- Encloses the spindle of a robot's screwdriver, and forms the vacuum chamber above its nose.
- Datum: the torque transducer's lower face; depths run down.
- Transducer: a boss 19.96 mm across, 2 deep. The mount below clamps this part against it, with a 32 mm bore and a recess 36.4 across; the recess's floor is at 4.
- Spindle: 16 mm across down to 30, 14 down to 55, then 10 down to 61. It turns at 1,100 rpm in a bush 14×18×10 at 32 to 42, with a seal 10×14×3 at 56 to 59. A set screw at 50.5 must be reached with a key.
- Nose pipe: its upper end, 12.5 mm across, stands at 73 and must stop after rising 10 mm. Its head, 17.5 mm across, lies at 92 to 97 and rises with it. A spring 17 mm across pushes it down with 22 N from 63.
- Guide sleeve: M20×1, reaching up to 97; its lock nut bears at 109.
- Vacuum fitting: M5, foot 10 mm across, near 80.
- 120 a year.

All the neighbours share one axis, so the barrel is a stepped tube, turned from aluminium and anodised. It is 109 mm long and 32 across, with a 36 mm flange at the top for the clamp.

From above the bore narrows in steps: 20, 18 for the bush, 16, 14 for the seal, 11. Bush, seal and spindle all go in from the top. The 20 mm bore also centres the barrel on the transducer's boss.

From below it is 20 mm for the M20×1 thread, then 19 up to 63. The web left there, 4 mm thick, does three jobs: it backs the spring, stops the pipe after 10 mm, and carries the seal that closes the vacuum chamber.

The M5 port enters at 80, through 5.5 mm of wall, under a flat 11 mm across for the fitting. Opposite, a 5 mm hole at 50.5 lets a key reach the set screw. Two flats, 30 mm apart at the lower end, hold the barrel while the lock nut is tightened.

The part in build123d (millimetres):

```python
"""Barrel. z runs up along its axis; the transducer's lower face, from which the brief's depths run down, lies at z = -132."""

from types import SimpleNamespace as Sizes
from build123d import *

SLIP = 0.04
PITCH = {2: 0.4, 2.5: 0.45, 3: 0.5, 4: 0.7, 5: 0.8, 6: 1, 8: 1.25, 10: 1.5}
SENSOR_FOOT = -132
BARREL_D, BARREL_FOOT, SPRING_SEAT, PORT_Z = 32, -241, -195, -212
BARREL_FLATS = 30
BARREL_FLATS_Z = (BARREL_FOOT, BARREL_FOOT + 10)
STEM_D = 10
JOURNAL_D = 14
BUSH_AT = -174
BIT_TIP = -323
BIT_LENGTH = 150
BIT_GROOVE = 9.5
BIT_TOP = BIT_TIP + BIT_LENGTH
DRILLED = []  # every hole that drill() has made
HERE = Location()
CUT = Mode.SUBTRACT


def outline(points, plane=Plane.XY, radius=0):
    """A closed sketch through points, with its corners rounded to radius."""
    with BuildSketch(plane) as sketch:
        with BuildLine():
            Polyline(*points, close=True)
        make_face()
        if radius:
            fillet(sketch.vertices(), radius)
    return sketch.sketch


def half_section(points, edge=0.4):
    """The section of a turned piece from (radius, z) points, with its square outside edges broken."""
    points = [Vector(p) for p in points]
    around = list(zip(points[-1:] + points[:-1], points, points[1:] + points[:1]))
    sense = sum(a.cross(b).Z for a, b, _ in around)
    broken = []
    for a, b, c in around:
        come, go = b - a, c - b
        size = min(edge, come.length / 2.5, go.length / 2.5)
        if edge and b.X > 0 and abs(come.dot(go)) < 1e-6 and come.cross(go).Z * sense > 0:
            broken += [b - come.normalized() * size, b + go.normalized() * size]
        else:
            broken.append(b)
    return outline(broken, Plane.XZ)


def steps(*rows):
    """(radius, z) points of a stepped contour from rows of (diameter, from z, to z)."""
    return [(d / 2, z) for d, *ends in rows for z in ends]


def turned(outside, inside=None, edge=0.4, at=HERE, mode=Mode.ADD):
    """Revolves the section between two rising contours about the z of at."""
    inside = inside or [(0, outside[0][1]), (0, outside[-1][1])]
    revolve(at * half_section(outside + inside[::-1], edge), Axis(at.position, Plane(at).z_dir), mode=mode)


def block(x, y, z, radius=0, along=Axis.Z, mode=Mode.ADD):
    """A box between the limits x, y and z, with its edges along one axis rounded."""
    box = Solid.make_box(abs(x[1] - x[0]), abs(y[1] - y[0]), abs(z[1] - z[0]), Plane((min(x), min(y), min(z))))
    add(box.fillet(radius, box.edges().filter_by(along)) if radius else box, mode=mode)


def facing(at, way):
    """The place of a screw or hole at a point, whose head looks that way."""
    return Plane(at, z_dir=way).location


def sunk(places, depth):
    return [p * Pos(0, 0, -depth) for p in places]


def drill(places, d, depth, tap=0, blind=False, flat=False, sink=0, ream=False, pitch=0):
    """Holes that go down from places. tap: the thread's length; flat: a counterbore; sink: a countersink's diameter."""
    pitch = pitch or PITCH.get(d)
    core = d - pitch if tap else d
    wall = [(sink / 2, 0.5), (sink / 2, 0), (d / 2, (d - sink) / 2)] if sink else [(d / 2, 0.5)]
    wall += [(d / 2, -tap), (core / 2, -tap), (core / 2, -depth)] if tap and blind else [(d / 2, -depth)]
    point = 0.3 * core if blind else 0
    cutter = Solid.revolve(outline([(0, 0.5), *wall, (0, -depth - point)], Plane.XZ).face(), 360, Axis.Z)
    with Locations(*places):
        add(cutter, mode=CUT)
    DRILLED.extend(Sizes(at=p.position, along=-Plane(p).z_dir, d=d, core=core, depth=depth, tap=tap, pitch=pitch, blind=blind, flat=flat, sink=sink, ream=ream)
        for p in places)


def tapped(places, m, length, blind=True, pitch=0):
    """Threads of that length: drilled three pitches deeper, or through."""
    drill(places, m, length + (3 * (pitch or PITCH[m]) if blind else 0), tap=length, blind=blind, pitch=pitch)


def vacuum_port():
    return Plane((0, 1 - BARREL_D / 2, PORT_Z), x_dir=(0, 0, 1), z_dir=(0, -1, 0)).location


def bit_screw(y):
    return facing((0, y, BIT_TOP - BIT_GROOVE), (0, 1, 0))


def spanner_flats(across, z):
    for side in -1, 1:
        block((-across, across), (side * across / 2, side * across), z, mode=CUT)


with BuildPart() as part:
    turned(steps((BARREL_D - SLIP, BARREL_FOOT, SENSOR_FOOT - 4), (BARREL_D + 4, SENSOR_FOOT - 4, SENSOR_FOOT)),
           steps((20, BARREL_FOOT, BARREL_FOOT + 15), (19, BARREL_FOOT + 15, SPRING_SEAT), (STEM_D + 1, SPRING_SEAT, SPRING_SEAT + 4),
               (14, SPRING_SEAT + 4, SPRING_SEAT + 7), (JOURNAL_D + 2, SPRING_SEAT + 7, BUSH_AT), (JOURNAL_D + 4, BUSH_AT, BUSH_AT + 10),
               (20, BUSH_AT + 10, SENSOR_FOOT)))
    spanner_flats(BARREL_FLATS, BARREL_FLATS_Z)
    tapped([vacuum_port()], 5, 7, blind=False)
    drill(sunk([vacuum_port()], -1), 11, 1, flat=True)
    drill([bit_screw(BARREL_D / 2)], 5, BARREL_D / 2 - JOURNAL_D / 2)  # for the key that frees the bit

result = part.part
```
